- Holds two lithium cells that keep a robot's position memory, on the inside of an upright steel lid 5 mm thick.
- Datum: the point on the lid midway between the cells; x across, y up, z away from the lid.
- Cells: 26 mm diameter, 50 mm long, 55 g each, upright side by side at x ±13, touching the lid.
- Foam pads, 2 mm thick when squeezed, lie between this part and the cells, over them and at both their ends.
- Each cell's 2.5 mm lead leaves the middle of its lower end.
- The lid has M4 threads at x ±38, y 0.
- Lid and cells pass together through an opening that reaches x ±46 and y 32.
- Dry box, no motion except transport shocks.
- 300 a year; cells are changed by hand.

The cells must not slide down the upright lid, and they must come out with two screws. One bent strap does both. It is laser cut and folded from 1.5 mm galvanised sheet, which needs no paint and no die.

The strap is 44 mm wide. Its inside stands 28 mm off the lid, which leaves the pads their 2 mm over the 26 mm cells. At the sides it clears the cells by 0.8 mm.

A tab folds down over each end, 27 mm from the middle, again with 2 mm for a pad. Each tab is 16 mm wide and centred between the cells, so it catches both and still clears their leads by nearly 4 mm.

The feet reach x ±44 and the tabs y ±28.5, so everything passes the opening. Inside bend radii equal the sheet's thickness.

CAD program (build123d, mm):

```python
"""Battery clamp."""

from build123d import *

CLEAR = {3: 3.4, 4: 4.5, 5: 5.5, 6: 6.6, 8: 9, 10: 11, 12: 13.5, 14: 15.5, 16: 17.5}
CELL_D = 26
CELL_L = 50
CLAMP_T, CLAMP_W, CLAMP_SPAN, CLAMP_TAB = 1.5, 44, 38, (16, 16)
CELL_GAP = 2


def top(z):
    return Plane.XY.offset(z)


def shape(points, plane=Plane.XY):
    """A polygon; a third number rounds that corner."""
    with BuildSketch() as sketch:
        Polygon(*[p[:2] for p in points], align=None)
        for x, y, radius in (p for p in points if len(p) > 2):
            fillet(sketch.vertices().sort_by_distance((x, y, 0))[0], radius)
    face = sketch.sketch.face()
    return plane * (face if face.normal_at().Z > 0 else -face)


def spin(plane, profile, mode=Mode.ADD, at=((0, 0),)):
    """Revolves (radius, height) points about the plane's normal, at each place."""
    body = Solid.revolve(shape(profile, Plane.XZ), 360, Axis.Z)
    add([plane * Pos(*p) * body for p in at], mode=mode)


def bore(plane, diameter, depth, at=((0, 0),), lead=0, above=0):
    """A flat-bottomed hole or seat, with a lead-in if asked; above: cast metal that stands over the plane goes too."""
    r = diameter / 2
    mouth = [(r, -lead), (r + lead, 0), (0, 0)] if lead else [(r, above), (0, above)]
    spin(plane, [(0, -depth), (r, -depth), *mouth], Mode.SUBTRACT, at)


t, inner, high, end = CLAMP_T, CELL_D + 0.8, CELL_D + CELL_GAP, CLAMP_SPAN + 6
half = [(end, 0), (end, t), (inner + t, t, t), (inner + t, high + t, 2 * t)]
back = [(inner, high, t), (inner, 0, 2 * t)]
other = lambda points: [(-p[0], *p[1:]) for p in points[::-1]]
wide, deep, stop = *CLAMP_TAB, CELL_L / 2 + CELL_GAP
with BuildPart() as clamp:  # a strap over the two cells, with a tab at each of their ends
    extrude(shape(half + other(half) + other(back) + back, Plane.XZ), CLAMP_W / 2, both=True)
    for side in (-1, 1):
        tab = [(0, high + t), (stop + t, high + t, 2 * t), (stop + t, high - deep), (stop, high - deep), (stop, high, t), (0, high)]
        extrude(shape([(side * p[0], *p[1:]) for p in tab], Plane.YZ), wide / 2, both=True)
    bore(top(t), CLEAR[4], t, [(-CLAMP_SPAN, 0), (CLAMP_SPAN, 0)])

result = clamp.part
```
